Two fans and a pull-off bezel need a carrier in the front of a transformer case. x runs from mid-width, y back from the case's front edge, z from the floor. Inside, the case spans z 1.5 to 430.5 and ends at a wall at x 63.5. A cover bears at x −63.8, where 17 mm lips run along top and bottom. The case has holes for 4 mm rivets at x ±32, y 8.5, top and bottom; the cover's M4 screws arrive at y 8.5, z 175 and 257.

The fans are 92 mm square with 88.2 mm bores and M4 screws at 82.5 mm pitch, centred on z 104 and 328. The bezel has four hooks, 5.9 mm high and 2.3 mm thick, outer faces at x ±55, z 46 and 386. Their 0.9 mm barbs spring inward and grip from y 1.35. Two posts, 2.1 × 5.6 mm, enter at x ±55.5, z 216. Pulling takes up to 50 N. 2000 a year.

A folded pan does this: a web flush with the case's front edge, and four 17 mm flanges pointing back, three of them for the rivets and the cover's nuts. It is DC01, 1.5 mm, punched, bent and powder coated, since 2000 a year needs no press tool.

The barbs grip from 1.35 mm, so a 1.5 mm web keeps them slightly bent and the bezel drawn tight.

The posts do the locating. Their slots are 2.8 × 6.3 mm, 0.36 mm clear a side before paint. The hook slots are looser, 4.5 × 9 mm. Their outer edges lie where the barbs catch, and inward they leave 2.2 mm for a hook that must bend 0.9.

The pan is 428.4 mm high, which leaves 0.3 mm at top and bottom for paint and scatter in the folds. The side flanges stop 2 mm short of the case's lips. Each fan gets an 88 mm opening, so the sheet hides almost none of its bore.

The part in build123d (millimetres):

```python
"""Front panel.

y = 0 is the case's front edge. Only FRONT_SCREW_Y and HOOK_GRIP_Y count from the bezel's face, 30 further forward.
"""

import math
from build123d import *

LEFT = (-1, 0, 0)
RIGHT = (1, 0, 0)
REAR = (0, 1, 0)
ABOVE = (0, 0, 1)
WIDTH = 130
HEIGHT = 432
HALF = WIDTH / 2
MID = HEIGHT / 2
BEZEL_DEPTH = 30
SHEET = 1.5  # this panel and the tray, which is the case without its cover
COVER_T = 1.2
BEND_R = 1.2  # inside radius
FLANGE = 17  # lips and flanges, over the outside
SCREW_EDGE = 8.5  # from a fold's outside to its screws, so that the nuts clear the bend
M4_CLEAR = 4.5
CLINCH_HOLE = 5.4
RIVET_HOLE = 4.1
FLOOR_X = HALF - SHEET  # inside of the tray's broad face
LIP_X = COVER_T - HALF  # where the cover bears
FRONT_SCREW_Y = BEZEL_DEPTH + SCREW_EDGE
FRONT_SCREWS = [(FRONT_SCREW_Y, MID + dz) for dz in (-41, 41)]
END_FLANGE_HALF = 58  # a panel's top and bottom flanges
SIDE_FLANGE_END = FLANGE + 2  # a panel's side flanges stop short of the tray's lips
PANEL_PLAY = 0.3  # a side, for paint and the folds' scatter; the rivets draw the tray's top and bottom onto the flanges
PANEL_END = SHEET + PANEL_PLAY  # from the tray's outside to a panel's top or bottom
END_FIX_X = (-32, 32)  # rivets through top and bottom
DRAFT = 1
SLOT_COUNT = 16
SLOT_PITCH = 7.6
SLOT_W = 5
SLOT_X = [(k + 0.5) * SLOT_PITCH for k in range(SLOT_COUNT // 2)]  # the right half
HOOK_X = SLOT_X[-1] - SLOT_W / 2  # a hook's outer face, taken at the bezel's face; its draft brings it to 55 at this panel
HOOK_Z = (MID - 170, MID + 170)
HOOK_W = 8  # at its root
HOOK_PRELOAD = 0.15  # the barb's ramp stays bent aside so far, and by the panel's paint 0.2 more; it draws the rim to the panel
HOOK_GRIP_Y = BEZEL_DEPTH + SHEET - HOOK_PRELOAD
HOOK_GRIP_X = HOOK_X + HOOK_GRIP_Y * math.tan(math.radians(DRAFT))
HOOK_SLOT = (4.5, HOOK_W + 1)
HOOK_SLOTS = [(side * (HOOK_GRIP_X - HOOK_SLOT[0] / 2), z) for side in (-1, 1) for z in HOOK_Z]
POST_X = SLOT_X[-1] - 1.5  # the bezel's two guide posts
POSTS = [(-POST_X, MID), (POST_X, MID)]
POST_SIZE = (2.5, 6)
POST_SLOT = [size + PANEL_PLAY for size in POST_SIZE]  # here the play is in all, over the posts' root; they taper to 2.1 x 5.6 at this panel
FAN_Z = (MID - 112, MID + 112)
FAN_P = 82.5
FAN_OPENING = 88
FAN_SCREWS = [(dx * FAN_P / 2, z + dz * FAN_P / 2) for z in FAN_Z for dx in (-1, 1) for dz in (-1, 1)]


def on(point, way, x_way=None):
    """Puts a piece's origin on the point, with its z along the way."""
    return Plane(origin=point, x_dir=x_way or (REAR if way[0] else RIGHT), z_dir=way).location


def folded(corners, t, r):
    """Section of a bent sheet: it lies to the left of the corners, with inside radius r."""
    points = [Vector(*c) for c in corners]
    ways = [(b - a).normalized() for a, b in zip(points, points[1:])]
    lefts = [Vector(-w.Y, w.X) * t for w in ways]
    others = [p + (a + b) / (1 + a.dot(b) / t**2) for p, a, b in zip(points, [Vector(), *lefts], [*lefts, Vector()])]
    with BuildSketch() as section:
        Polygon(*points, *others[::-1], align=None)
        for point, other, a, b in zip(points[1:], others[1:], ways, ways[1:]):
            outer, inner = (point, other) if a.cross(b).Z > 0 else (other, point)
            fillet(section.vertices().sort_by_distance(outer)[0], r + t)
            fillet(section.vertices().sort_by_distance(inner)[0], r)
    return section.sketch


def cross_panel(way, screws, end_hole, right=FLOOR_X - PANEL_PLAY):
    """A web with its outer face on y = 0 and four flanges toward way * y, pierced for the cover's nuts and the tray's fasteners."""
    reach = way * FLANGE
    with BuildPart() as panel:
        section = folded([(LIP_X, reach), (LIP_X, 0), (right, 0), (right, reach)][::way], SHEET, BEND_R)
        extrude(Plane.XY.offset(SIDE_FLANGE_END) * section, HEIGHT - 2 * SIDE_FLANGE_END, dir=ABOVE)
        section = folded([(reach, HEIGHT - PANEL_END), (0, HEIGHT - PANEL_END), (0, PANEL_END), (reach, PANEL_END)][::way], SHEET, BEND_R)
        extrude(Plane.YZ * section, END_FLANGE_HALF, both=True)
        with Locations(*[on((LIP_X, way * SCREW_EDGE, z), LEFT) for _, z in screws]):
            Hole(CLINCH_HOLE / 2, SHEET)
        with Locations(*[(x, way * SCREW_EDGE, MID) for x in END_FIX_X]):
            Cylinder(end_hole / 2, HEIGHT, mode=Mode.SUBTRACT)
    return panel.part


with BuildPart() as panel:
    add(cross_panel(1, FRONT_SCREWS, RIVET_HOLE))
    with BuildSketch(Plane.XZ):
        with Locations(*[(0, z) for z in FAN_Z]):
            Circle(FAN_OPENING / 2)
        with Locations(*FAN_SCREWS):
            Circle(M4_CLEAR / 2)
        with Locations(*HOOK_SLOTS):
            Rectangle(*HOOK_SLOT)
        with Locations(*POSTS):
            Rectangle(*POST_SLOT)
    extrude(amount=-SHEET, mode=Mode.SUBTRACT)

result = panel.part
```
